Chaff must be kept out of a tractor's radiator. At the front of the cooling chamber, air enters through a window in an 8 mm steel bulkhead, and a woven mesh 0.6 mm thick covers it. Your part holds the mesh flat against the bulkhead's front face.

Measured from the tractor's middle and from the ground, the window is 230 mm wide at height 540 and 340 mm wide at 985. Its sides are straight and its corners have a 50 mm radius. Some 0.27 m³/s passes, and none of the window may be lost.

The mesh gets brushed from outside and is changed when torn, with ordinary spanners. The bulkhead can be drilled and tapped wherever you like. Ten a year.

A loose mesh edge lets chaff past, so the frame has to clamp it all the way round. I laser-cut a flat ring from 2 mm S235. It needs no bends, and it stays low enough for a brush to sweep over.

Its inner edge repeats the window exactly, with the same 50 mm corners, so no air is lost. The rim is 26 mm wide at top and bottom, which makes the frame 392 mm wide and 497 mm high. Up the straight sides it narrows from 28 to 24 mm.

Six M6 screws go into threads in the bulkhead, so no nut has to be held inside the chamber. Four of them sit in the corners, where the window's large radius leaves extra metal. The other two are halfway up the long sides, in the middle of the rim, to stop the thin ring from bowing between the corners.

The part in CadQuery (millimetres):

```python
"""Front screen frame, laid flat: x runs from the tractor's middle, y is the height above the ground, and z = 0 is the face on the mesh."""

import cadquery as cq

BULKHEAD_WINDOW = [(115, 540), (170, 985)]
WINDOW_CORNER = 50
CHAFF_RIM = 26
CHAFF_FRAME_T = 2
CLEAR = {3: 3.2, 4: 4.5, 5: 5.5, 6: 6.6, 8: 9, 10: 11, 12: 13.5, 14: 15.5}


def mirrored(half):
    """The corners of an outline that is symmetric about x = 0, from its right half."""
    return half + [(-x, y) for x, y in half[::-1] if x]


def plate(points, corner, thick):
    return cq.Workplane("XY").polyline(points).close().extrude(thick).edges("|Z").fillet(corner)


def bulkhead_window(grow):
    """The corners of the bulkhead's window, each moved outward by grow, both across and in height."""
    (x0, z0), (x1, z1) = BULKHEAD_WINDOW
    return mirrored([(x0 + grow, z0 - grow), (x1 + grow, z1 + grow)])


def front_screen_screws():
    (x0, z0), (x1, z1) = BULKHEAD_WINDOW
    return mirrored([(x0 + 5, z0 - 5), ((x0 + x1 + CHAFF_RIM) / 2, (z0 + z1) / 2), (x1 + 5, z1 + 5)])


frame = (
    plate(bulkhead_window(CHAFF_RIM), 20, CHAFF_FRAME_T)
    .cut(plate(bulkhead_window(0), WINDOW_CORNER, CHAFF_FRAME_T))
    .faces(">Z")
    .workplane(origin=(0, 0, 0))
    .pushPoints(front_screen_screws())
    .hole(CLEAR[6])
)

result = frame
```
